On the user's side of a syringe pump's pusher there is an M4 thread, 8 mm deep, for accessories. We want a screw that closes it and comes out by hand, without tools.

Measure from the thread's mouth. Starting 6.5 mm below its centre, the pusher's side steps out by 1.5 mm, and the head must pass over that step. A release button, 15 mm across, stands out from the same side; its centre is 5.5 mm to the rear and 18 mm below. Fingers must be able to press it without catching on the screw. Gloves are common, and so is wiping with ethanol. There is no load beyond finger tightening. One per pump makes 1,000 a year.

Gloved fingers need a wide, rough rim, and the step below needs clearance. The head is 15 mm across and 4.5 mm thick with a straight knurl. It stands on a neck 8 mm wide and 3 mm high, so its underside passes 1.5 mm above the step. The neck's own radius of 4 mm stays well inside the 6.5 mm to the step's edge.

The release button is 18.8 mm away between centres, which leaves nearly 4 mm between the two rims.

The shank is 6 mm long in an 8 mm thread, so the neck seats before the tip can bottom. A 1.5 mm relief under the neck lets it sit flat, and a chamfered tip finds the hole. I turn it from 303 stainless because of the ethanol, and blacken it.

CAD program (FreeCAD, mm):

```python
"""Thumb screw."""

import math

import FreeCAD as App
import Part
from FreeCAD import Vector

THUMB_D, THUMB_H, THUMB_NECK_D, THUMB_NECK, THUMB_SHANK = 15, 4.5, 8, 3, 6
KNURL_PITCH, KNURL_DEPTH = 1, 0.2  # straight


def turned(*profile):
    """A solid of revolution about z, from (radius, z) corners."""
    points = [Vector(x, 0, z) for x, z in profile]
    face = Part.Face(Part.makePolygon(points + points[:1]))
    return face.revolve(Vector(0, 0, 0), Vector(0, 0, 1), 360)


def knurl(d, start, end):
    """The grooves of a straight knurl."""
    root = d / 2 - KNURL_DEPTH
    points = [Vector(root, 0, start), Vector(root + 0.3, -0.4, start), Vector(root + 0.3, 0.4, start)]
    groove = Part.Face(Part.makePolygon(points + points[:1])).extrude(Vector(0, 0, end - start))
    count = round(math.pi * d / KNURL_PITCH)
    return [groove.rotated(Vector(0, 0, 0), Vector(0, 0, 1), i * 360 / count) for i in range(count)]


r, neck, top = THUMB_D / 2, THUMB_NECK_D / 2, THUMB_NECK + THUMB_H
screw = turned((0, -THUMB_SHANK), (1.5, -THUMB_SHANK), (2, 0.5 - THUMB_SHANK), (2, -1.5), (1.5, -1.5), (1.5, 0), (neck, 0), (neck, THUMB_NECK),
               (r - 0.5, THUMB_NECK), (r, THUMB_NECK + 0.5), (r, top - 0.5), (r - 0.5, top), (0, top))
screw = screw.cut(knurl(THUMB_D, THUMB_NECK, top))

result = screw
Part.show(result)
```
